Each wing of a folding drone is a soft plastic cage with two rotors. This part ties both motors to both hinges, so that the cage carries no flight load. Make 40,000 a year.

Origin: wing centre; x outward, y along the wing, in mm.

- Motors at (0, ±52.5): four M2 holes each, on crossed 16 and 12 spacings turned 45°; a 5 mm boss space at the centre.
- Hinge blocks: M2 bolts at x −49.9, y ±36.4 and ±48.8. Both blocks line up against one straight edge at x −53.1.
- A 5 mm cage post passes at (−42, 0).
- Rotors of 51 radius blow down through the wing; block little of them.
- Flight: 2.1 N up at each motor, which may rise 1 mm at most.
- Abuse: 20 N up or down at x 55, without lasting bend.
- Outdoors, 0 to 40 °C.

The motors want stiffness and the abuse load wants strength, in a shape that leaves the air free. I use a 12 mm bar from motor to motor, with a web that spreads from its middle to the hinge edge. The web's sides are 47 mm arcs about the rotors, so it stays mostly outside their wash.

At 1.5 mm of aluminium, bar and web together let a motor rise about 0.6 mm. At 1 mm thickness it would be 2 mm.

The neck beside the bar is 12.9 mm wide. There 20 N x 64 mm = 1,280 N mm, over 4.8 mm³, gives 270 MPa. Common 5052-H32 would stay bent; 7075-T6 yields near 500.

The plate is flat, so a two-station die pierces and blanks it. The straight edge comes from the same die as the holes. Inner corners at the bar have 3 mm radii. Deburring and black anodising finish it for outdoor use.

CAD program (FreeCAD, mm):

```python
"""Frame plate."""

import math
import FreeCAD as App
import Part
from FreeCAD import Vector

GAP = 0.2
CLEAR = 2.2
ROTOR_X, ROTOR_Y = 76.5, 52.5
POST_X = 42
POST_D = 5
PLATE_T = 1.5
PAD_R, BAR_W, WEB_R, STRIP_X, STRIP_Y = 11, 12, 47, (-53.1, -46.3), 53
PLATE_ROUND = 3
HINGE_X = 13.6
HINGE_Y = 42.6
BOLT_X = 13
HINGE_SCREW_Y = 6.2
MOTOR_HOLES = [(8, 0), (-8, 0), (0, 6), (0, -6)]  # M2 at 16 and 12, the pattern of this motor size
MOTOR_TURN = 45
SIDES = (1, -1)


def motor_holes():
    turn = App.Rotation(Vector(0, 0, 1), MOTOR_TURN)
    holes = [turn.multVec(Vector(x, y, 0)) for x, y in MOTOR_HOLES]
    return [(hole.x, side * ROTOR_Y + hole.y) for side in SIDES for hole in holes]


def hinge_bolts():
    return [(HINGE_X + BOLT_X - ROTOR_X, sy * HINGE_Y + side * HINGE_SCREW_Y) for sy in SIDES for side in SIDES]


def frame_plan():
    """A bar from motor to motor, and a web that spreads from it to the two hinges."""
    x = BAR_W / 2
    pad_y = ROTOR_Y - math.sqrt(PAD_R**2 - x**2)  # where the bar meets the pads
    web_y = ROTOR_Y - math.sqrt(WEB_R**2 - x**2)  # where the bar meets the web
    tip_x = -math.sqrt(WEB_R**2 - (STRIP_Y - ROTOR_Y) ** 2)
    mid = WEB_R * math.sqrt(0.5)

    def line(start, end):
        return Part.LineSegment(Vector(*start), Vector(*end)).toShape()

    def arc(start, middle, end):
        return Part.Arc(Vector(*start), Vector(*middle), Vector(*end)).toShape()

    outline = [
        line((x, -pad_y), (x, pad_y)),
        arc((x, pad_y), (0, ROTOR_Y + PAD_R), (-x, pad_y)),
        line((-x, pad_y), (-x, web_y)),
        arc((-x, web_y), (-mid, ROTOR_Y - mid), (tip_x, STRIP_Y)),
        line((tip_x, STRIP_Y), (STRIP_X[0], STRIP_Y)),
        line((STRIP_X[0], STRIP_Y), (STRIP_X[0], -STRIP_Y)),
        line((STRIP_X[0], -STRIP_Y), (tip_x, -STRIP_Y)),
        arc((tip_x, -STRIP_Y), (-mid, mid - ROTOR_Y), (-x, -web_y)),
        line((-x, -web_y), (-x, -pad_y)),
        arc((-x, -pad_y), (0, -ROTOR_Y - PAD_R), (x, -pad_y)),
    ]
    return Part.Face(Part.Wire(outline))


def frame_holes():
    """Places and diameters."""
    return [(motor_holes() + hinge_bolts(), CLEAR), ([(-POST_X, 0), *[(0, side * ROTOR_Y) for side in SIDES]], POST_D + GAP)]


def upright_edges(shape):
    return [e for e in shape.Edges if abs(e.CenterOfMass.z - PLATE_T / 2) < 0.01]


plate = frame_plan().extrude(Vector(0, 0, PLATE_T))
plate = plate.makeFillet(
    PLATE_ROUND,
    [e for e in upright_edges(plate) if abs(e.CenterOfMass.x) <= BAR_W / 2 + 0.01 and abs(e.CenterOfMass.y) < ROTOR_Y],
)
plate = plate.makeFillet(1.5, [e for e in upright_edges(plate) if e.CenterOfMass.x < STRIP_X[1]])
for places, diameter in frame_holes():
    for x, y in places:
        plate = plate.cut(Part.makeCylinder(diameter / 2, PLATE_T + 2, Vector(x, y, -1)))

result = plate
Part.show(result)
```
